We need the rear half of the outer race for a rotary table's crossed roller bearing. Take the housing's front face as zero, plus toward the output.

The housing has a 137 mm bore, 5 deep, an O-ring in its own face, and a 4 mm dowel standing 3.5 proud at 97.25° on a 154 mm circle. Sixteen M5 screws pass through on that circle, from −4°. The 56 rollers, 7 × 6.8 mm, are alternately crossed on a 127 mm circle at +6.5, around an output 125 mm across.

The front half starts at +4 with a 146 mm bore, 2.55 deep; an O-ring 140 × 1.5 seals between the two. Two M3 countersunk screws on the 154 mm circle, at 7.25° and 187.25°, hold the halves together before mounting. Everything must pass a 165 mm bore.

Loads, one at a time: 12 kN axial onto this half, 20 kN radial at +26, 1,200 N m tilting. The rollers want 0.004 mm preload. Yearly need: 300.

The radial load is the hard case for the race: 4 × 20/56/0.707 = 2.0 kN on one roller, plus 0.6 kN because it acts 19.5 mm ahead of the row. The ring has no threads, so it can be of 100Cr6, turned from tube, drilled, hardened through and ground.

The race is a 45° cone that stops 0.05 mm short of the rollers' centre plane. The two halves therefore meet on the flat at +4 and never at the race. That flat is ground last, to the measured races, and sets the preload without shims.

Both spigots, 137.01 and 146.01 mm, are 0.01 mm over their bores, since they centre the output on the housing. The 129 mm bore clears the output by 2 mm all round.

The dowel hole is 4.2 mm, because the dowel only clocks the ring. The O-ring groove is 1.05 mm deep and lies in the raised front face, between race and spigot.

The model, in CadQuery:

```python
"""Rear race ring."""

from math import cos, radians, sin, sqrt
import cadquery as cq

SMALL_EDGE = 0.3
EDGE = 0.5
ROOT_R = 0.5
PRESS = 0.01
CLEARANCE = {3: 3.4, 5: 5.5, 6: 6.6, 8: 9}  # ISO 273
DOWEL_FREE = 4.2
BARREL_L = 17
TIE_PCD, TIE_N, TIE_AT, TIE_M = 154, 16, -4, 5
SPIGOT_D = 137
SPIGOT_L = 2.5
ORING_BORE, ORING_CORD, GROOVE_W, GROOVE_DEPTH = 140, 1.5, 2.4, 1.15  # ISO 3601 face groove
GROOVE_D = ORING_BORE + ORING_CORD
RING_D = 164
BAND_T = 4
CROSS_D = 7
CROSS_PCD = 127
RING_BORE, RACE_PILOT_D, RACE_PILOT_L, RACE_GAP = 129, 146, 2.5, 0.05
KEEPER_M = 3
KEEPER_HEAD = 6.72
KEEPER_SINK = 0.2
PRELOAD = 0.004  # on each roller; the rear ring's joint face is ground last, to the measured races, and the drag is checked
VEE = (CROSS_D - PRELOAD) / sqrt(2)  # from a roller's centre to the root of a race
FRONT_RING_Z = BARREL_L + BAND_T
RACE_Z = FRONT_RING_Z + RACE_PILOT_L
SPIGOT = SPIGOT_D + PRESS
OUTER_ROOT_D = CROSS_PCD + 2 * (VEE - RACE_GAP)
OUTER_FLANK = VEE - (RING_BORE - CROSS_PCD) / 2
REAR_RACE = RACE_Z - BARREL_L
REAR_RING_L = REAR_RACE - RACE_GAP
REAR_GROOVE_DEPTH = GROOVE_DEPTH - 2 * RACE_GAP
BORE_R, SPIGOT_R, RING_R, PILOT_R = RING_BORE / 2, SPIGOT / 2, RING_D / 2, (RACE_PILOT_D + PRESS) / 2


def polar(radius, angle):
    return radius * cos(radians(angle)), radius * sin(radians(angle))


def circle_of(diameter, count, start=0):
    return [polar(diameter / 2, start + 360 * k / count) for k in range(count)]


TIE_HOLES = circle_of(TIE_PCD, TIE_N, TIE_AT)
RACE_DOWEL = polar(TIE_PCD / 2, TIE_AT + 90 + 180 / TIE_N)
KEEPER_HOLES = circle_of(TIE_PCD, 2, TIE_AT + 180 / TIE_N)


def front(z):
    return cq.Workplane("XY", origin=(0, 0, z))


def back(z):
    return cq.Workplane(cq.Plane(origin=(0, 0, z), xDir=(1, 0, 0), normal=(0, 0, -1)))


race = (
    cq.Workplane("XZ")
    # race flank and bore
    .moveTo(OUTER_ROOT_D / 2, REAR_RING_L)
    .lineTo(BORE_R, REAR_RACE - OUTER_FLANK)
    .lineTo(BORE_R, -SPIGOT_L + EDGE)
    .lineTo(BORE_R + EDGE, -SPIGOT_L)
    # spigot
    .lineTo(SPIGOT_R - SMALL_EDGE, -SPIGOT_L)
    .lineTo(SPIGOT_R, -SPIGOT_L + SMALL_EDGE)
    .lineTo(SPIGOT_R, -ROOT_R)
    .tangentArcPoint((SPIGOT_R + ROOT_R, 0), relative=False)
    # band
    .lineTo(RING_R - SMALL_EDGE, 0)
    .lineTo(RING_R, SMALL_EDGE)
    .lineTo(RING_R, BAND_T - SMALL_EDGE)
    .lineTo(RING_R - SMALL_EDGE, BAND_T)
    # pilot
    .lineTo(PILOT_R + ROOT_R, BAND_T)
    .tangentArcPoint((PILOT_R, BAND_T + ROOT_R), relative=False)
    .lineTo(PILOT_R, REAR_RING_L - SMALL_EDGE)
    .lineTo(PILOT_R - SMALL_EDGE, REAR_RING_L)
    .close()
    .revolve(360, (0, 0, 0), (0, 1, 0))
)

race = (
    race.copyWorkplane(front(BAND_T))
    .pushPoints(TIE_HOLES)
    .hole(CLEARANCE[TIE_M])
    .pushPoints([RACE_DOWEL])
    .hole(DOWEL_FREE)
)

# keeper screws, sunk from the back, where y is reversed
race = (
    race.copyWorkplane(back(0))
    .pushPoints([(x, -y) for x, y in KEEPER_HOLES])
    .cskHole(CLEARANCE[KEEPER_M], KEEPER_HEAD + 2 * KEEPER_SINK, 90)
)

# O-ring groove
race = (
    race.copyWorkplane(front(REAR_RING_L))
    .circle((GROOVE_D + GROOVE_W) / 2)
    .circle((GROOVE_D - GROOVE_W) / 2)
    .cutBlind(-REAR_GROOVE_DEPTH)
)

result = race
```
